Between the two stages of a small power-tool gearbox runs this shaft. It carries the first stage's wheel and drives the second stage.

Positions are from the gearbox's joint face, along the axis.

- Bronze bushes, 6 mm bore: from −8 to 0 and from 18.3 to 26.3.
- First wheel: 7 mm bore, from 0.5 to 7.5, with a slot for a 2 × 2 × 6 mm key.
- Second wheel: 41 teeth, module 0.8, 20 degrees, profile shift −0.4, face from 8.5 to 17.5, on a parallel axis 20.8 mm away. The stage must reduce by 3.7 to 1.
- Torque 0.86 Nm, speed up to 5,900 rpm, in grease.

We need 20,000 a year.

A ratio of 3.7 against 41 teeth calls for 11, and the centre distance confirms it: 0.8 × (11 + 41) / 2 = 20.8 mm. So small a pinion has no room for a bore and key, so the teeth are cut on the shaft itself.

Eleven teeth would be undercut at the root. A profile shift of +0.4 clears that, since about 0.35 is needed, and balances the wheel's −0.4. The teeth run from 7.5 to 18 mm and overlap the wheel's face at both ends. Their root, 7.4 mm, is larger than the 7 mm seat and the 6 mm journals beside it, so a hob runs out freely both ways.

The first wheel is pressed onto a 7.02 mm seat, up to the ends of the teeth, and keyed. End play between the bushes is 0.6 mm.

The steel is 16MnCr5, case-hardened for teeth and journals, with the journals ground to 5.97 mm.

The model, in FreeCAD:

```python
"""Pinion shaft."""

import math
import FreeCAD as App
import Part
from FreeCAD import Vector

STAGE_2 = (0.8, 11, 41)
SHIFT = 0.4
BACKLASH = 0.04
GEAR_1 = (0.5, 7.5)
PINION_END = 18
BUSH_Z = 18.3
BUSH_L = 8
LAY_BORE = 7
LAY_KEY = (2, 6, 1.2, 1)


def turned(profile):
    """A profile of (diameter, z) revolved about z."""
    points = [Vector(d / 2, 0, z) for d, z in profile]
    face = Part.Face(Part.makePolygon(points + points[:1]))
    return face.revolve(Vector(0, 0, 0), Vector(0, 0, 1), 360)


def teeth(module, count, shift):
    """An involute gear of 20 degrees, its first tooth on x."""
    alpha, pitch = math.radians(20), module * count / 2
    base, tip, root = pitch * math.cos(alpha), pitch + module * (1 + shift), pitch - module * (1.25 - shift)
    middle = (max(root, base) + tip) / 2

    def involute(r):
        angle = math.acos(min(base / r, 1))
        return math.tan(angle) - angle

    def half(r):
        thickness = module * (math.pi / 2 + 2 * shift * math.tan(alpha)) - BACKLASH
        return thickness / (2 * pitch) + involute(pitch) - involute(r)

    def spot(k, side, r):
        angle = 2 * math.pi * k / count + side * half(r)
        return Vector(r * math.cos(angle), r * math.sin(angle), 0)

    outline = []
    for k in range(count):
        outline += [
            Part.Arc(spot(k, -1, root), spot(k, -1, middle), spot(k, -1, tip)),
            Part.LineSegment(spot(k, -1, tip), spot(k, 1, tip)),
            Part.Arc(spot(k, 1, tip), spot(k, 1, middle), spot(k, 1, root)),
            Part.LineSegment(spot(k, 1, root), spot((k + 1) % count, -1, root)),
        ]
    return Part.Face(Part.Wire([curve.toShape() for curve in outline]))


JOURNAL = [(5.4, 0.3 - BUSH_L), (5.97, 0.6 - BUSH_L), (5.97, 0.3)]
PINION_SHAFT = [*JOURNAL, (6.7, 0.3), (7.02, 0.6), (7.02, GEAR_1[1]), (5.97, GEAR_1[1]),
                (5.97, BUSH_Z + BUSH_L - 0.6), (5.4, BUSH_Z + BUSH_L - 0.3)]


def keyed(d, faces, key):
    """Where the key lies on a seat of diameter d."""
    return Vector(d / 2 - key[2], 0, sum(faces) / 2)


def make_key(origin, width, length):
    r, straight = width / 2, (length - width) / 2
    a = origin + Vector(0, -r, -straight)
    b = origin + Vector(0, -r, straight)
    c = origin + Vector(0, r, straight)
    d = origin + Vector(0, r, -straight)
    outline = [
        Part.LineSegment(a, b),
        Part.Arc(b, origin + Vector(0, 0, length / 2), c),
        Part.LineSegment(c, d),
        Part.Arc(d, origin - Vector(0, 0, length / 2), a),
    ]
    face = Part.Face(Part.Wire([curve.toShape() for curve in outline]))
    return face.extrude(Vector(width, 0, 0))


shaft = turned([(0, PINION_SHAFT[0][1]), *PINION_SHAFT, (0, PINION_SHAFT[-1][1])])
gear = teeth(*STAGE_2[:2], SHIFT).extrude(Vector(0, 0, PINION_END - GEAR_1[1]))
gear.translate(Vector(0, 0, GEAR_1[1]))
key = make_key(keyed(LAY_BORE, GEAR_1, LAY_KEY), *LAY_KEY[:2])

result = shaft.fuse(gear).cut(key).removeSplitter()
Part.show(result)
```
